- Carries and drives one wheel of a heavy carrier. Datum: the wheel's seating face; distances run inward from it.
- Wheel: bore 120, eight M16 screws on 160. Its load acts at 66.
- Lip seal 80 × 100 × 10, from 25 to 35.
- Two tapered roller bearings, 65 bore and 27 wide, from 36 to 63 and from 119 to 146, with a spacer between their cones.
- Drive gear: bore 60, from 146 to 207, with two opposite keyways for keys 18 × 11 × 56.
- Gear, cones and spacer must be clamped together. The housing ends at 228.
- Loads: 67 kN upward, 5 kN sideways at the tread, 200 from the axis, and 1,575 N m of torque, either way.
- Runs in grease; 160 a year.

The critical section is the 65 mm seat's outer end, at 36. There the bending is 67 kN × 30 mm + 5 kN × 200 mm = 3.0 kN m, or 112 MPa, with 29 MPa of shear from the torque. The load reverses at each turn, so I take tempered 42CrMo4, which in a bar this thick bears about 300 MPa of reversed bending.

With a sharp corner at 36 the axle would be too weak there: that at least triples the 112 MPa, to over 330. So the corner has a radius of 1.5, the most that the cone's own corner clears; this gives about 2.5 × 112 = 280 MPa, which is only 20 under what the steel bears. The corner behind the flange, at 20, has a radius of 3, which ends 2 short of the seal. There 67 kN × 46 mm + 5 kN × 200 mm = 4.1 kN m bends the 80 mm land with 81 MPa, and the radius makes that about 2.6 × 81 = 210 MPa.

It is turned from bar with a 196 × 20 flange, tapped for the wheel, and a 12 high pilot. One piece avoids a joint at the highest load.

Diameters fall from 80 at the seal to 65, 60 and an M55 × 2 end, so everything slides on from one side. A nut there clamps the stack against the seal land's shoulder; a slot takes its tab washer.

One key would be pressed with about 345 MPa in the gear; two halve that. Seats and seal land are ground. The shaft ends at 224, 4 short of the housing.

The model, in CadQuery:

```python
"""Axle. Its end is M55 x 2: a KM 11 nut clamps gear, cones and spacer against its shoulder, and a tab washer locks it.
z runs outward along the axle, and the wheel's seating face is at z = 346: a distance inward from that face is 346 - z"""

import math
import cadquery as cq

WALL_T = 15
PRESS = 0.04
BEAM_HALF = 110
CASE_Z = BEAM_HALF + WALL_T
BEARING_BORE = 65
BEARING_W = 27
BEARING_Z = (200, 283)
CONE_SEAT_D = BEARING_BORE + 0.02
SEAL_Z, SEAL_LAND_D = BEARING_Z[1] + BEARING_W + 1, 80
AXLE_END = CASE_Z - 3
NUT_Z = CASE_Z + 14
GEAR_SEAT_D = 60
AXLE_THREAD = 55
TAB_SLOT = (9, 10, 34)
TAB_SLOT_Z = CASE_Z + 8
TAB_SLOT_FLOOR = 24.5
HUB_Z, HUB_FACE, HUB_D, PILOT_D, PILOT_H, WHEEL_CIRCLE, WHEEL_BOLTS = 326, 346, 196, 120, 12, 160, 8
AXLE_KEY, AXLE_KEY_Z, AXLE_KEY_SINK = (18, 11, 56), 171.5, 7  # DIN 6885 A, two opposite


def both(value):
    return (-value, value)


def chamfered(outline):
    """Corners (r, z) or (r, z, chamfer) as plain points."""
    points = []
    for before, here, after in zip([outline[-1], *outline], outline, [*outline[1:], outline[0]]):
        if len(here) == 2:
            points.append(here)
            continue
        for other in (before, after):
            share = here[2] / math.dist(here[:2], other[:2])
            points.append((here[0] + (other[0] - here[0]) * share, here[1] + (other[1] - here[1]) * share))
    return points


AXLE_RELIEF = (AXLE_THREAD / 2 - 1.5, NUT_Z, 3.15)
GEAR_SEAT_Z = NUT_Z + AXLE_RELIEF[2]
AXLE = [(0, AXLE_END), (AXLE_THREAD / 2, AXLE_END, 1), (AXLE_THREAD / 2, GEAR_SEAT_Z), ((GEAR_SEAT_D + PRESS) / 2, GEAR_SEAT_Z, 1), ((GEAR_SEAT_D + PRESS) / 2, BEARING_Z[0] + 2),
        (CONE_SEAT_D / 2, BEARING_Z[0] + 2, 1), (CONE_SEAT_D / 2, SEAL_Z - 1), (SEAL_LAND_D / 2, SEAL_Z - 1, 1), (SEAL_LAND_D / 2, HUB_Z), (HUB_D / 2, HUB_Z, 1), (HUB_D / 2, HUB_FACE, 1),
        (PILOT_D / 2 - 0.03, HUB_FACE), (PILOT_D / 2 - 0.03, HUB_FACE + PILOT_H, 1.5), (0, HUB_FACE + PILOT_H)]
INNER_CORNERS = [(CONE_SEAT_D / 2, SEAL_Z - 1, 1.5), (SEAL_LAND_D / 2, HUB_Z, 3)]  # r, z and fillet; the cone's own corner clears no more than 1.5


def key_seat(key, z, floor):
    """A key's room, outward from the floor of its seat, that far along x from a shaft's axis."""
    return (
        cq.Workplane("YZ", origin=(floor, 0, z))
        .slot2D(key[2], key[0], 90)
        .extrude(math.copysign(key[1], floor))
    )


axle = cq.Workplane("XZ").polyline(chamfered(AXLE)).close().revolve(360, (0, 0, 0), (0, 1, 0))
for r, z, rounding in INNER_CORNERS:
    axle = (
        axle.edges("%CIRCLE")
        .filter(lambda e: abs(e.radius() - r) < 0.01 and abs(e.Center().z - z) < 0.01)
        .fillet(rounding)
    )

bottom, low, wide = AXLE_RELIEF
axle = axle.cut(cq.Workplane("XY", origin=(0, 0, low)).circle(AXLE_THREAD).circle(bottom).extrude(wide))

for floor in both(GEAR_SEAT_D / 2 - AXLE_KEY_SINK):
    axle = axle.cut(key_seat(AXLE_KEY, AXLE_KEY_Z, floor))
axle = axle.cut(key_seat(TAB_SLOT, TAB_SLOT_Z, TAB_SLOT_FLOOR))

wheel_holes = (
    cq.Workplane("XY", origin=(0, 0, HUB_Z))
    .polarArray(WHEEL_CIRCLE / 2, 0, 360, WHEEL_BOLTS)
    .circle(16 / 2)
    .extrude(HUB_FACE - HUB_Z)
)
axle = axle.cut(wheel_holes)

result = axle
```
